This is the main shaft of a 7 kW servo motor. Stations run backwards from the mounting face, in mm.

| Neighbour | Bore | From | To |
|---|---|---|---|
| Customer's clamp coupling | 35 | −79 | −4 |
| Lip seal | 40 | 7 | 11 |
| Front bearing, with circlip ahead | 40 | 13.5 | 36.5 |
| Rotor core with end rings, pressed on | 45 | 40 | 145 |
| Rear bearing, with circlip behind | 30 | 150 | 166 |
| Brake hub, key 8 × 7 × 20, circlip behind | 28 | 175 | 197 |
| Encoder coupling, pressed on | 14 | 201 | 212.5 |

- The core has a key rib 4.9 wide and 2.5 high, and goes on from the rear.
- Loads are 2058 N radially at the tip, 980 N axially and 100 N m at peak, at 2000 rpm. The brake holds 69 N m.
- The coupling end is held to 35 +0.010/0.
- All seats must run true to each other.
- Yearly need: 3,000.

Everything behind the front bearing goes on from the rear, so the diameters fall that way: 50, 45, 37, 30, 28 and 14 mm. The 50 mm collar is only 3.5 mm wide and locates both the front bearing and the core.

C45 is strong enough. The highest nominal stress is in the relief at −4 mm, 34.4 mm across, where 2058 N on a 75 mm arm gives 39 MPa in bending and the peak torque 12.5 MPa in shear.

The shaft is turned from bar at both ends, milled for two keyways and ground between centres, so that the seats share one axis. Each end has a centre hole for this, and reliefs 0.3 mm deep let the wheel run out at the shoulders. Only the brake hub's seat has none, at 175 mm: there the wheel's corner must stay under 0.3 mm in radius, to clear the 0.3 mm chamfer in the hub's bore. The core's seat is ground to 45.07 mm and the tail to 14.03 mm, for their press fits.

The core's keyway is 3 mm deep. Its floor lies above the 37 mm collar behind, so the cutter runs out into the open.

The model, in build123d:

```python
"""Shaft."""

import math
from build123d import *

TIGHT = 0.03  # on the diameter of a pressed seat
LEAD_IN = 0.5
DRILL_POINT = 140
FRONT_BEARING, FRONT_BEARING_Z = (40, 90, 23), 13.5  # (bore, outside, width), and the station where it starts
REAR_BEARING, REAR_BEARING_Z = (30, 62, 16), 150
FRONT_JOURNAL = FRONT_BEARING[0] + 0.01
REAR_JOURNAL = REAR_BEARING[0] + 0.01
FRONT_SHOULDER_Z = FRONT_BEARING_Z + FRONT_BEARING[2]
STACK_Z, SHEET, SHEETS = 42.5, 0.5, 200
STACK_L = SHEET * SHEETS  # of the stator's sheets; the rotor core without its end rings is as long
RING_T = 2.5
CORE_FROM, CORE_TO, CORE_BORE = STACK_Z - RING_T, STACK_Z + STACK_L + RING_T, 45
CORE_JOURNAL = CORE_BORE + 0.07
KEYWAY_W = 5
KEYWAY_DEEP = 3
SHAFT_D, SHAFT_OUT, SHAFT_STEP_Z = 35, 79, -4
COLLAR_D, REAR_COLLAR_D = 50, 37
HUB_Z, HUB_L, HUB_BORE = 175, 22, 28
TAIL_D, TAIL_Z, TAIL_END_Z = 14, 201, 211.5
TAIL_JOURNAL = TAIL_D + TIGHT
RELIEF_W, NARROW_RELIEF_W, RELIEF_DEEP = 2, 0.9, 0.3
CENTRE_D, CENTRE_PILOT, CENTRE_DEEP = 5.3, 2.5, 6
KEY_W = 8
KEY_H = 7
KEY_L = 20
KEY_IN_SHAFT = 4
KEY_Z = HUB_Z + HUB_L / 2
CIRCLIP = {40: (1.75, 37.5, 1.85, 6, 4.4, 2.5), 30: (1.5, 28.6, 1.6, 5, 3.5, 2), 28: (1.5, 26.6, 1.6, 4.7, 3.2, 2)}
CIRCLIP_GROOVE_Z = {40: FRONT_BEARING_Z - CIRCLIP[40][2], 30: REAR_BEARING_Z + REAR_BEARING[2], 28: HUB_Z + HUB_L}


def figure(points, plane=Plane.XY):
    """A polygon; a third number rounds that corner."""
    with BuildSketch(plane) as sketch:
        Polygon(*[p[:2] for p in points], align=None)
        for x, y, radius in (p for p in points if len(p) == 3):
            fillet(sketch.vertices().sort_by_distance((x, y, 0))[0], radius)
    return sketch.sketch


def half_section(points):
    return figure(points, Plane.XZ)


def point_length(d):
    return d / 2 / math.tan(math.radians(DRILL_POINT / 2))


def from_front(places, z):
    return [Location((x, y, z), (180, 0, 0)) for x, y in places]


def from_rear(places, z):
    return [Location((x, y, z)) for x, y in places]


def from_top(places, y):
    return [Location((x, y, z), (-90, 0, 0)) for x, z in places]


def band(inside, outside, start, end):
    """The half section of a plain ring between two radii."""
    return half_section([(inside, start), (outside, start), (outside, end), (inside, end)])


def step_up(d, z, way):
    """The chamfered start of a diameter that runs from z along way."""
    return [(d / 2 - LEAD_IN, z), (d / 2, z + way * LEAD_IN)]


SHAFT_FRONT = [(SHAFT_D / 2 - 1, -SHAFT_OUT), (SHAFT_D / 2, 1 - SHAFT_OUT), (SHAFT_D / 2, SHAFT_STEP_Z), *step_up(FRONT_JOURNAL, SHAFT_STEP_Z, 1),
               (FRONT_JOURNAL / 2, FRONT_SHOULDER_Z), (COLLAR_D / 2, FRONT_SHOULDER_Z)]
SHAFT_REAR = [*step_up(TAIL_JOURNAL, TAIL_END_Z, -1), (TAIL_JOURNAL / 2, TAIL_Z), *step_up(HUB_BORE - 0.02, TAIL_Z, -1), (HUB_BORE / 2 - 0.01, HUB_Z),
              (REAR_JOURNAL / 2 - 0.3, HUB_Z), (REAR_JOURNAL / 2, HUB_Z - 0.3), (REAR_JOURNAL / 2, REAR_BEARING_Z),
              (REAR_COLLAR_D / 2, REAR_BEARING_Z), (REAR_COLLAR_D / 2, CORE_TO + LEAD_IN), *step_up(CORE_JOURNAL, CORE_TO + LEAD_IN, -1),
              (CORE_JOURNAL / 2, CORE_FROM), (COLLAR_D / 2, CORE_FROM)]
FRONT_GROOVES = [(SHAFT_D - 2 * RELIEF_DEEP, SHAFT_STEP_Z - RELIEF_W, SHAFT_STEP_Z), (FRONT_BEARING[0] - 2 * RELIEF_DEEP, FRONT_SHOULDER_Z - RELIEF_W, FRONT_SHOULDER_Z),
                 (CIRCLIP[40][1], CIRCLIP_GROOVE_Z[40], FRONT_BEARING_Z)]
REAR_GROOVES = [(REAR_BEARING[0] - 2 * RELIEF_DEEP, REAR_BEARING_Z, REAR_BEARING_Z + RELIEF_W),
                *[(CIRCLIP[d][1], CIRCLIP_GROOVE_Z[d], CIRCLIP_GROOVE_Z[d] + CIRCLIP[d][2]) for d in (30, 28)]]
NARROW_GROOVES = [(d - 2 * RELIEF_DEEP, z, z + NARROW_RELIEF_W) for d, z in ((TAIL_D, TAIL_Z), (CORE_BORE, CORE_FROM))]
KEYWAY_ENDS = (STACK_Z, CORE_TO + KEYWAY_W)  # centres of its round ends; the second lies past the journal
KEY_PLACE = from_top([(0, KEY_Z)], HUB_BORE / 2 - KEY_IN_SHAFT)[0]


def centre_hole():
    """DIN 332 A, down from z = 0."""
    cone = (CENTRE_D - CENTRE_PILOT) / 2 / math.tan(math.radians(30))
    with BuildPart() as hole:
        revolve(half_section([(0, 0), (CENTRE_D / 2, 0), (CENTRE_PILOT / 2, -cone), (CENTRE_PILOT / 2, -CENTRE_DEEP), (0, -CENTRE_DEEP - point_length(CENTRE_PILOT))]), Axis.Z)
    return hole.part


with BuildPart() as shaft:
    revolve(half_section([(0, -SHAFT_OUT), *SHAFT_FRONT, *SHAFT_REAR[::-1], (0, TAIL_END_Z)]), Axis.Z)
    for d, start, end in FRONT_GROOVES + REAR_GROOVES + NARROW_GROOVES:
        revolve(band(d / 2, d / 2 + 2, start, end), Axis.Z, mode=Mode.SUBTRACT)
    with Locations(*from_front([(0, 0)], -SHAFT_OUT), *from_rear([(0, 0)], TAIL_END_Z)):
        add(centre_hole(), mode=Mode.SUBTRACT)
    with BuildSketch(KEY_PLACE):
        SlotOverall(KEY_L, KEY_W, rotation=90)
    extrude(amount=KEY_H, mode=Mode.SUBTRACT)
    with BuildSketch(*from_top([(0, sum(KEYWAY_ENDS) / 2)], CORE_BORE / 2 - KEYWAY_DEEP)):
        SlotCenterToCenter(KEYWAY_ENDS[1] - KEYWAY_ENDS[0], KEYWAY_W, rotation=90)
    extrude(amount=2 * KEYWAY_DEEP, mode=Mode.SUBTRACT)

result = shaft.part
```
